- Housing on the right flank of a drone's curved hood for one of two forward-looking cameras.
- Datum: hub centre; the nose points to -y, starboard is -x, z up.
- Camera: 12 x 12 mm, 7 mm deep behind its front face, which lies at x = -52, y = -166, z = 107. It looks straight ahead.
- A separate dark bezel, 2 mm thick, holds the camera. It covers x = -39.7 to -64.3 and z = 60.2 to 116.3, with its face at y = -168. A 14.8 mm square collar behind it surrounds the camera.
- Hood: half width 39 mm at y = -166, 61 mm at y = -126, 66 mm at y = -102. Its cable hole is 16 mm wide at (-49.5, -137, 103).
- The airstream and rain strike it; it matches the hood's paint.
- Annual need: 200.

The camera has to sit 52 mm out where the hood's half width is only 39 mm, so the housing is a blister that grows from the flank. I loft it through three sections, from y = -168 back to y = -84, where it sinks into the hood and the air can close behind it.

Its rim follows the hood's own double-curved surface with 0.1 mm of clearance, which gives an even glue line. That surface and the hollow behind a smaller front opening would make a mould costly for 200 a year. Sintered PA12 takes the shape directly and is then painted.

The walls are 1.5 mm. The front is 3.2 mm thick, so a 2 mm recess takes the bezel flush and still leaves a 1.2 mm ledge to glue it to. A 15.4 mm square opening passes the camera's collar. The inside stays open toward the hood, so the cable runs straight to its hole.

CAD program (CadQuery, mm):

```python
"""Starboard ear."""

import math
import cadquery as cq

HOOD_FOOT = 21
HOOD = [(-180, 36, 132, 3.6), (-166, 39, 136, 3.6), (-148, 49, 141, 3.7), (-126, 61, 145, 4.2), (-102, 66, 146, 5), (-56, 66, 143, 5.8), (-22, 66, 138, 6)]
EAR_Y, EAR_WALL, BEZEL_T = -168, 1.5, 2
EAR = [(EAR_Y, [(26, 54), (40, 54), (66, 106), (66, 118), (26, 118)]), (-135, [(26, 56), (46, 56), (66, 102), (64, 121), (26, 124)]),
       (-84, [(26, 70), (48, 70), (57, 98), (51, 118), (26, 122)])]
BEZEL = [(39.5, 60), (41, 60), (64.5, 106.5), (64.5, 116.5), (39.5, 116.5)]
EYE_X = 52
EYE_Z = 107
EYE_SIZE = 12


def section(y, half, top, power, slope):
    """The arch across Y at y: half wide to each side at the foot, up to top. power: 2 an ellipse, 3 full, 6 nearly square. The sides lean in from the foot by slope, the draft."""
    high = top - HOOD_FOOT
    lean = min(slope * high, 0.6 * half)
    turns = [k * math.pi / 400 for k in range(401)]
    rise = [abs(math.sin(t)) ** (2 / power) if 0 < k < 400 else 0 for k, t in enumerate(turns)]
    fine = [cq.Vector(-(half - lean * r) * math.copysign(abs(math.cos(t)) ** (2 / power), math.cos(t)), y, HOOD_FOOT + high * r) for t, r in zip(turns, rise)]
    run = [0]
    for a, b in zip(fine, fine[1:]):
        run.append(run[-1] + (b - a).Length)
    points = [fine[0]]
    for k in range(1, 12):
        s = run[-1] * k / 12
        i = sum(r <= s for r in run) - 1
        points.append(fine[i] + (fine[i + 1] - fine[i]) * ((s - run[i]) / (run[i + 1] - run[i])))
    points.append(fine[-1])
    ways = [cq.Vector(lean, 0, way * high).normalized() * (run[-1] / 12) for way in (1, -1)]
    arch = cq.Edge.makeSpline(points, tangents=ways, parameters=list(range(13)), scale=False)
    foot = cq.Edge.makeLine(cq.Vector(half, y, HOOD_FOOT), cq.Vector(-half, y, HOOD_FOOT))
    return cq.Wire.assembleEdges([arch, foot])


def even(rows):
    """Rows at even steps, on curves that pass through the given ones and never overshoot them: a loft through uneven sections bulges."""
    steps = [math.hypot(b[0] - a[0], max(abs(v - u) for u, v in zip(a[1:3], b[1:3]))) for a, b in zip(rows, rows[1:])]
    rates = [[(v - u) / h for u, v in zip(a, b)] for a, b, h in zip(rows, rows[1:], steps)]
    slopes = [rates[0], *([2 * p * q / (p + q) if p * q > 0 else 0 for p, q in zip(a, b)] for a, b in zip(rates, rates[1:])), rates[-1]]
    out, count = [], min(max(round(sum(steps) / 15), 20), 40)
    for i in range(count):
        s, k = i * sum(steps) / (count - 1), 0
        while k < len(steps) - 1 and s > steps[k]:
            s, k = s - steps[k], k + 1
        t, h = s / steps[k], steps[k]
        out.append([(1 + 2 * t) * (1 - t) ** 2 * a + t * (1 - t) ** 2 * h * p + t * t * (3 - 2 * t) * b + t * t * (t - 1) * h * q for a, b, p, q in zip(rows[k], rows[k + 1], slopes[k], slopes[k + 1])])
    return out


def hood_sections(wall=0.0):
    """The hood's arches from nose to tail, a wall inside its skin."""
    rows = []
    for k, (y, half, top, full) in enumerate(HOOD):
        a, b = HOOD[max(k - 1, 0)], HOOD[min(k + 1, len(HOOD) - 1)]
        half, top = (v - wall * math.hypot(1, (b[i] - a[i]) / (b[0] - a[0])) for i, v in ((1, half), (2, top)))
        rows.append((y, half, top, full))
    return [section(*r, math.tan(math.radians(1.5))) for r in even(rows)]


def hood_body(wall=0.0):
    return cq.Workplane(obj=cq.Solid.makeLoft(hood_sections(wall)))


def inset(points, by):
    """The corners of a counter-clockwise polygon whose sides have moved inward."""
    corners = []
    for a, b, c in zip(points[-1:] + points, points, points[1:] + points[:1]):
        u, v = (cq.Vector(b) - cq.Vector(a)).normalized(), (cq.Vector(c) - cq.Vector(b)).normalized()
        corner = cq.Vector(b) + cq.Vector(-u.y - v.y, u.x + v.x) * (by / (1 + u.dot(v)))
        corners.append(corner.toTuple()[:2])
    return corners


def outline(points, radius):
    return cq.Sketch().polygon([*points, points[0]]).vertices().fillet(radius).reset()


def ear_section(y, points, radius):
    """The rounded outline across Y at y."""
    wire = outline(points, radius).faces().val().outerWire()
    return wire.moved(cq.Plane.named("XZ", (0, y, 0)).location)


def panel(width, length, radius):
    return cq.Sketch().rect(width, length).vertices().fillet(radius).reset()


skin = cq.Solid.makeLoft([ear_section(y, points, 3) for y, points in EAR])
hollow = cq.Solid.makeLoft(
    [ear_section(y + (BEZEL_T + 1.2) * (y == EAR_Y), inset(points, EAR_WALL), 2) for y, points in EAR]
)
bezel = cq.Workplane("XZ", origin=(0, EAR_Y, 0)).placeSketch(outline(BEZEL, 0.6)).extrude(-BEZEL_T)
eye = (
    cq.Workplane("XZ", origin=(EYE_X, EAR_Y, EYE_Z))
    .placeSketch(panel(EYE_SIZE + 3.4, EYE_SIZE + 3.4, 1))
    .extrude(-2 * BEZEL_T)
)

ear = (
    cq.Workplane(obj=skin)
    .cut(cq.Workplane(obj=hollow))
    .cut(bezel)
    .cut(eye)
    .cut(hood_body(-0.1))
)

result = ear.mirror("YZ")
```
